Two of these pieces close round each of a drone's four arm tubes at the edge of the frame, between two decks whose inner faces lie 19 mm above and below the tube's axis. The tube is 27.94 mm across; M3 deck screws enter 13 mm either side of the axis, and 15 mm outboard of them the tube has two 2.6 mm holes, 45° either side of its top, for M4 × 4 dog-point screws that set the arm's angle. The deck ends 6 mm outboard of its screws. The load is 150 N upward, one and a half times the full thrust of the arm's two rotors, 420 mm outboard, and the tube's next support is 45 mm inboard, which puts 1,550 N on this joint. Sixteen pieces are needed a year, for dry outdoor use.

The joint must grip a carbon tube without crushing it and fix its angle. I mill the piece from 6061 and anodise it, which gives accurate seats and sound threads at sixteen a year.

Both halves are the same part. Each has one clearance hole and one M3 thread, 19 mm either side of the axis, so one screw enters from each side. Each half stops 0.5 mm short of the tube's centre, and the 1 mm gap lets the screws close the 28 mm bore on the tube.

The block between the decks is 10 mm thick and 46 mm wide. A half-round nose, 35 mm across, runs 20 mm further out. It lengthens the seat to 30 mm, so 1,550 N presses with only 1,550 / (28 × 30) = 1.8 MPa. The nose also takes the two M4 threads for the dog-point screws, outside the deck's edge where a key reaches them. Deck threads are 8 mm deep.

CAD program (FreeCAD, mm):

```python
"""Root collar."""

import math

import FreeCAD as App
import Part
from FreeCAD import Vector

TAP_DRILL = {3: 2.5, 4: 3.3, 5: 4.2, 6: 5.0, 10: 9.0}
CLEAR = {3: 3.4, 4: 4.5, 5: 5.5, 6: 6.6}
RUN_OUT = 2  # drilled beyond a blind thread
TUBE_D = 28
CLOCK_M = 4
LUG_SEAT_D = 6
DECK_GAP = 38
CLAMP_W, CLAMP_T, CLAMP_GAP, CLAMP_BOLT_Y = 46, 10, 1, 19
CLAMP_SEAT, CLAMP_THREAD, ROOT_SCREW_Y, ROOT_THREAD = 9, 8.5, 13, 8
COLLAR_D, COLLAR_L, COLLAR_HOLE_ANGLES = 35, 20, (-45, 45)
COLLAR_HOLE_X = (CLAMP_T + COLLAR_L) / 2


def polar(r, angle):
    return r * math.cos(math.radians(angle)), r * math.sin(math.radians(angle))


def hole(part, at, along, d, depth):
    return part.cut(rod(at, along, d, depth))


def tapped(part, at, along, m, depth):
    """A blind thread, and the drilled hole beyond it."""
    part = hole(part, at, along, m, depth)
    return hole(part, at, along, TAP_DRILL[m], depth + RUN_OUT)


def block(x, y, z):
    return Part.makeBox(x[1] - x[0], y[1] - y[0], z[1] - z[0], Vector(x[0], y[0], z[0]))


def rod(at, along, d, length):
    return Part.makeCylinder(d / 2, length, Vector(*at), Vector(*along))


UP, DOWN = (0, 0, 1), (0, 0, -1)


def clamp_half(part):
    """Two like halves are screwed together round the tube, one screw from each side; the decks are then screwed to their backs."""
    part = part.fuse(block((-CLAMP_T / 2, CLAMP_T / 2), (-CLAMP_W / 2, CLAMP_W / 2), (CLAMP_GAP / 2, DECK_GAP / 2)))
    part = hole(part, (-CLAMP_T, 0, 0), (1, 0, 0), TUBE_D, 2 * CLAMP_T + COLLAR_L)
    part = hole(part, (0, CLAMP_BOLT_Y, 0), UP, CLEAR[3], DECK_GAP)
    part = hole(part, (0, CLAMP_BOLT_Y, CLAMP_SEAT), UP, LUG_SEAT_D, DECK_GAP)
    part = tapped(part, (0, -CLAMP_BOLT_Y, CLAMP_GAP / 2), UP, 3, CLAMP_THREAD)
    for y in (-ROOT_SCREW_Y, ROOT_SCREW_Y):
        part = tapped(part, (0, y, DECK_GAP / 2), DOWN, 3, ROOT_THREAD)
    return part


collar = rod((CLAMP_T / 2, 0, 0), (1, 0, 0), COLLAR_D, COLLAR_L)
collar = collar.common(block((0, CLAMP_T + COLLAR_L), (-COLLAR_D, COLLAR_D), (CLAMP_GAP / 2, COLLAR_D)))
collar = clamp_half(collar)
for angle in COLLAR_HOLE_ANGLES:
    collar = hole(collar, (COLLAR_HOLE_X, 0, 0), (0, *polar(1, 90 + angle)), CLOCK_M, COLLAR_D)

result = collar.removeSplitter()
Part.show(result)
```
